- Removable right bearing wall of a trainer's belt drive; comes off for belt changes. Points are (x,z) in mm: x rearward of the main pivot, z above the floor.
- Bearing housings, barrel 60, four M6 on a 74 circle: (0,75) (−160,370) (−355,329) (−180,162).
- Tie spigots, 13.96: (−505,215) (−250,570) (28,230).
- M10 foot screws: z=45, x=−520, −285, −90, 52, 94. M5 mast screws: (−80,639) (−42,639).
- Clutch, 84 across, bracket to x=−144: (−100,560), shifts ±4 at 72.5°; M6 tab (−162,560).
- Tensioner stud, 12: (−236,195), ±13 vertically.
- Magnet, M6: (−270,108) (−234,72). Lock: (−125,112), four M6 on 58×28, turned 48°, and a 12 cable bush at its centre.
- M4: (−474,205) (−366,205) (−345,90) (−345,150), and 37×35 about (−280,165). Earth, M5: (−500,70).
- Cable ways, for bushes 30 across: (−310,60) (−325,172) (−205,480).
- Cover posts, 12 across, welded to the outer face: (−305,455) (−62,435) (−20,335) (−66,624).
- A 32 square bar swings ±16° above the pivot, at radius 64.
- Floor pan top z=29; rail starts x=110.
- Pivot bearing load 3.8 kN. Indoors. 200 yearly.

The plate has to put four bearings in line each time it goes back on. Three 14 mm reamed holes on the tie spigots do that, so the M10 and M5 holes can have clearance. The housings have 0.2 mm of play in their 60.2 mm holes: they are tightened once, with the shafts in place, and stay on the plate when it comes off.

I cut it from 6 mm S355 by laser and weld the cover posts on, then ream, drill and tap it in a jig, so that the welds can't pull the reamed holes out of place. The pivot load on the housing's edge is 3800 N ÷ (60 × 6 mm) = 11 MPa, so thickness is set by stiffness and thread length. Large windows with 15 mm corners take out weight between the bearings.

The foot stands 1 mm above the pan and ends at x = 108, 2 mm ahead of the rail, so the plate lifts away without scraping welded parts. The clutch passes through a 100 mm hole: at either end of its shift 4 mm remains beside the clutch and about 3 mm at its bracket. Slots give the tensioner and the clutch tab their travel. The opening over the pivot clears the swinging bar's corners by about 3 mm at the top.

CAD program (build123d, mm):

```python
"""Right tower plate. Goes on over the finished drive, and comes off again to change a belt.
Drawn flat, as seen from the machine's left: y here is the height above the floor, and z = 0 is the outer face."""

from math import atan2, cos, radians, sin, tan
from build123d import *

CLEAR = {3: 3.4, 4: 4.5, 5: 5.5, 6: 6.6, 8: 9, 10: 11, 12: 13}
PAN_Z, PAN_T = 26.5, 2.5
FLOOR = PAN_Z + PAN_T
PLATE_T = 6
PLATE_TOP = 648
PLATE_FRONT = [(-28, PLATE_TOP), (-115, PLATE_TOP, 20), (-275, 590, 150), (-480, 345, 50), (-545, 200, 50)]
PLATE_END = 108
PLATE_LIFT = 1
SPIGOT_D = 14
SILL_Z = 45
SILL_SCREWS = (52, 94)
LUG_SCREWS = (-520, -285, -90)
TIES = [(-505, 215), (-250, 570), (28, 230)]
MAST_Z = 644
MAST_FOOT_T = 10
MAST_SCREWS = [(x, MAST_Z - MAST_FOOT_T / 2) for x in (-80, -42)]
PIVOT, ROCKER, CLUTCH, DISC, MOTOR = (0, 75), (-160, 370), (-355, 329), (-180, 162), (-100, 560)
HOUSING_D = 60
HOUSING_PCD = 74
TENSIONER = (-236, 195)
TENSION_TRAVEL = 26
MAGNET_AT, MAGNET_HOLES = (-252, 90), [(-18, 18), (18, -18)]
MOTOR_SLANT = -17.5
CLUTCH_TAB, CLUTCH_HOLE, MOTOR_TRAVEL = (-62, 0), 100, 8
LOCK_R, LOCK_RISE, LOCK_SLANT, LOCK_HOLES = 130, (-3, 7, 17), 48, [(x, y) for x in (-29, 29) for y in (-14, 14)]
SPREAD = 19.5
DRIVER_AT, DRIVER_HOLES = (-420, 205), [(-54, 0), (54, 0)]
RELAY_AT, RELAY_HOLES = (-345, 120), [(0, -30), (0, 30)]
RESISTOR_AT, RESISTOR_HOLES = (-280, 165), [(x, y) for x in (-18.5, 18.5) for y in (-17.5, 17.5)]  # housing size HS100; the right tower plate is its heat sink
EARTH_AT = (-500, 70)
CABLE_PORTS, PORT_D = [(-310, 60), (-325, 172), (-205, 480)], 30


def polar(r, rise):
    """A point r ahead of a pivot, raised by an angle."""
    return (-r * cos(radians(rise)), r * sin(radians(rise)))


def shifted(points, by, turn=0):
    c, s = cos(radians(turn)), sin(radians(turn))
    return [(by[0] + c * x - s * y, by[1] + s * x + c * y) for x, y in points]


def circle_of(pcd, count=4, start=45, centre=(0, 0)):
    return shifted([polar(pcd / 2, start + 360 * k / count) for k in range(count)], centre)


def oblong(x0, x1, y0, y1, r=0):
    return [(x0, y0, r), (x1, y0, r), (x1, y1, r), (x0, y1, r)]


def outline(corners, insets=None, wall=0):
    """A face with rounded corners. insets move the side after each corner in; wall is the part of them that all sides share."""
    count = len(corners)
    insets = insets or [0] * count
    points = [Vector(*c[:2]) for c in corners]
    hand = 1 if sum(points[k - 1].cross(points[k]).Z for k in range(count)) > 0 else -1
    ways = [(points[(k + 1) % count] - points[k]).normalized() for k in range(count)]
    bends = []
    for k, corner in enumerate(corners):
        a, b = ways[k - 1], ways[k]
        turn = atan2(a.cross(b).Z, a.dot(b))
        tip = points[k] + (b * insets[k - 1] - a * insets[k]) * (hand / sin(turn))
        r = corner[2] - min(insets[k - 1], insets[k], key=lambda inset: abs(inset - wall)) * (1 if turn * hand > 0 else -1) if any(corner[2:]) else 0
        reach = r * tan(abs(turn) / 2)
        bends.append((tip - a * reach, tip + (b - a).normalized() * (r / cos(turn / 2) - r), tip + b * reach))
    edges = []
    for before, bend in zip(bends[-1:] + bends, bends):
        if (bend[0] - before[2]).length > 1e-6:
            edges.append(Edge.make_line(before[2], bend[0]))
        if (bend[2] - bend[0]).length > 1e-6:
            edges.append(Edge.make_three_point_arc(*bend))
    face = Face(Wire(edges))
    return face if face.normal_at().Z > 0 else -face


def holes(points, d, mode=Mode.SUBTRACT):
    with Locations(*points):
        Circle(d / 2, mode=mode)


def windows(radius, *corner_lists):
    for corners in corner_lists:
        add(outline([(*c[:2], radius) for c in corners]), mode=Mode.SUBTRACT)


LOCK_AT = shifted([polar(LOCK_R, LOCK_RISE[0] + SPREAD)], PIVOT)[0]
PLATE_SCREWS = [(x, SILL_Z) for x in LUG_SCREWS + SILL_SCREWS]
UNIT_SCREWS = shifted(DRIVER_HOLES, DRIVER_AT) + shifted(RELAY_HOLES, RELAY_AT) + shifted(RESISTOR_HOLES, RESISTOR_AT)  # in the right tower plate


def tower_plate(foot):
    """The plate's outline, its tie and bearing holes and most of its windows; foot is the outline along the floor and up the rear."""
    with BuildSketch() as plate:
        add(outline([*foot, (90, 84, 20), (78, 112, 20), *PLATE_FRONT, (PLATE_FRONT[-1][0], foot[0][1])]))
        holes(TIES, SPIGOT_D)
        for axis in (PIVOT, ROCKER, CLUTCH, DISC):
            holes([axis], HOUSING_D + 0.2)
            holes(circle_of(HOUSING_PCD, centre=axis), 6)
        add(outline([(-44, 160, 6), (-34, 113, 4), (0, 122, 45), (34, 113, 4), (44, 160, 6)]), mode=Mode.SUBTRACT)  # the 32 square bar swings here
        windows(15, [(-295, 234), (-5, 205), (-30, 302), (-285, 302)], oblong(-100, -45, 325, 410), [(-508, 245), (-320, 228), (-320, 268), (-450, 272), (-450, 356)],
                [(-170, 432), (-92, 432), (-45, 478), (-170, 490)], [(-345, 476), (-234, 476), (-234, 548), (-286, 548)], oblong(-222, -182, 510, 588),
                oblong(-485, -375, 48, 90), oblong(-466, -376, 110, 190), oblong(-530, -494, 138, 192))
        holes(CABLE_PORTS, PORT_D)
        holes(shifted(MAGNET_HOLES, MAGNET_AT), CLEAR[6])
    return plate.sketch


with BuildPart() as plate:
    with BuildSketch():
        add(tower_plate([(PLATE_END, FLOOR + PLATE_LIFT), (PLATE_END, 73, 4)]))
        windows(15, [(-290, 325), (-222, 325), (-228, 448), (-290, 430)], [(-404, 388), (-312, 388), (-312, 436), (-366, 446)])
        holes([MOTOR], CLUTCH_HOLE)
        with Locations(TENSIONER):
            SlotCenterToCenter(TENSION_TRAVEL, 12.2, rotation=90, mode=Mode.SUBTRACT)
        with Locations(*shifted([CLUTCH_TAB], MOTOR)):
            SlotCenterToCenter(MOTOR_TRAVEL, CLEAR[6], rotation=90 + MOTOR_SLANT, mode=Mode.SUBTRACT)
        holes(PLATE_SCREWS, CLEAR[10])
        holes(MAST_SCREWS, CLEAR[5])
        holes(shifted(LOCK_HOLES, LOCK_AT, LOCK_SLANT), 6)
        holes([LOCK_AT], 12)
        holes([EARTH_AT], 5)
        holes(UNIT_SCREWS, 4)
    extrude(amount=PLATE_T)

result = plate.part
```
